Joins a measuring head to the carriage of a vertical lift, and must hold it square when the head is raised against an obstacle that presses down with 250 N at x 106. With x from the carriage's face, y from its middle and z from its lower edge, four M5 screws arrive through the carriage at y ±15, z 11 and 33, beside 4 mm dowels at y ±15, z 22; at x 58 stands the head's wall, with M5 threads at y 0, z 11 and 33 and slip-fit holes for 4 mm dowels at z 4 and 22; and a bellows saddle straddles the part from x 27 to 39 with a slot 14.2 wide, held by one M3 screw from the front at x 33, z 22. From x 46 on it passes a slot that is open from y -8.5 backward and from z -2 to 51, with two 4 mm cables on top, and from x 50 to 58 a cover fills that slot from y 7.5 backward; 120 are made a year.

Squareness at both ends matters more than strength here, so the arm is milled from 6061 with reamed dowel holes, then anodised.

In plan it is a T. The root is 12 mm thick and 44 wide, to hold the threads for the carriage's four M5 screws. The blade is 14 wide and 44 high, which leaves 4.2 mm on each side of the long 5.5 mm holes for the head's screws. Their heads sink 6 mm into the root face, clear of the carriage, so the head goes on before the arm is mounted.

Where the blade leaves the root, 250 N x 94 mm = 23.5 N m. With the screw holes taken off, the section modulus is about 4,250 mm³, so the stress is 5.5 MPa. Radii of 8.5 mm ease the corner. The dowels press into 3.98 mm holes, 9 mm deep, which are plugged while the arm is anodised: the film would narrow them by about 0.01 mm.

The model, in CadQuery:

```python
"""Arm."""

import cadquery as cq


def grid(xs, ys):
    return [(x, y) for x in xs for y in ys]


PITCH = {2: 0.4, 2.5: 0.45, 3: 0.5, 4: 0.7, 5: 0.8, 6: 1, 8: 1.25}
CLEAR = {2: 2.4, 3: 3.4, 4: 4.5, 5: 5.5, 6: 6.6}
COUNTERBORE = {3: 6.5, 4: 8, 5: 9.5, 6: 11}
LEAD_IN = 0.5
TIGHT = 0.02
DOWEL_D, DOWEL_DEPTH = 4, 8  # ISO 2338
WELL_AT = (184, 144)
COLUMN_AT = (62, 144)
CARRIAGE_D = 32
ARM_T, ARM_H, ARM_ROOT_T, ARM_ROOT_W, ARM_SCREW_Z = 14, 44, 12, 44, (11, 33)
ARM_HOLES, ARM_DOWELS, HEAD_DOWEL_Z = grid((-15, 15), ARM_SCREW_Z), grid((-15, 15), (ARM_H / 2,)), (4, ARM_H / 2)
BELLOWS_X = 49
WALL_X = -48
ARM_L = WELL_AT[0] + WALL_X - COLUMN_AT[0] - CARRIAGE_D / 2


def seat(places, d, depth):
    """A bored or reamed hole with its lead-in."""
    return places.cskHole(d, d + 2 * LEAD_IN, 90, depth)


def tapped(places, d, depth):
    """A blind thread, drilled three pitches deeper."""
    return places.cboreHole(d - PITCH[d], d, depth, depth + 3 * PITCH[d])


def counterbored(places, d, recess):
    return places.cboreHole(CLEAR[d], COUNTERBORE[d], recess)


arm = (
    cq.Workplane("XY")
    .box(ARM_ROOT_T, ARM_ROOT_W, ARM_H, centered=(False, True, False))
    .union(cq.Workplane("XY").box(ARM_L, ARM_T, ARM_H, centered=(False, True, False)))
    .edges("|Z")
    .edges(cq.selectors.BoxSelector((ARM_ROOT_T - 1, -ARM_T, 0), (ARM_ROOT_T + 1, ARM_T, ARM_H)))
    .fillet(8.5)
)

arm = arm.faces("<X").workplane(origin=(0, 0, 0)).pushPoints(ARM_HOLES).hole(5, ARM_ROOT_T + 1)
arm = seat(
    arm.faces("<X").workplane(origin=(0, 0, 0)).pushPoints(ARM_DOWELS),
    DOWEL_D - TIGHT,
    DOWEL_DEPTH + 1,
)
arm = seat(
    arm.faces(">X").workplane(origin=(ARM_L, 0, 0)).pushPoints(grid((0,), HEAD_DOWEL_Z)),
    DOWEL_D - TIGHT,
    DOWEL_DEPTH + 1,
)
arm = counterbored(arm.faces("<X").workplane(origin=(0, 0, 0)).pushPoints(grid((0,), ARM_SCREW_Z)), 5, 6)
arm = tapped(
    arm.copyWorkplane(cq.Workplane("XZ", origin=(0, -ARM_T / 2, 0)))
    .pushPoints([(BELLOWS_X - CARRIAGE_D / 2, ARM_H / 2)]),
    3,
    9,
)

result = arm
```
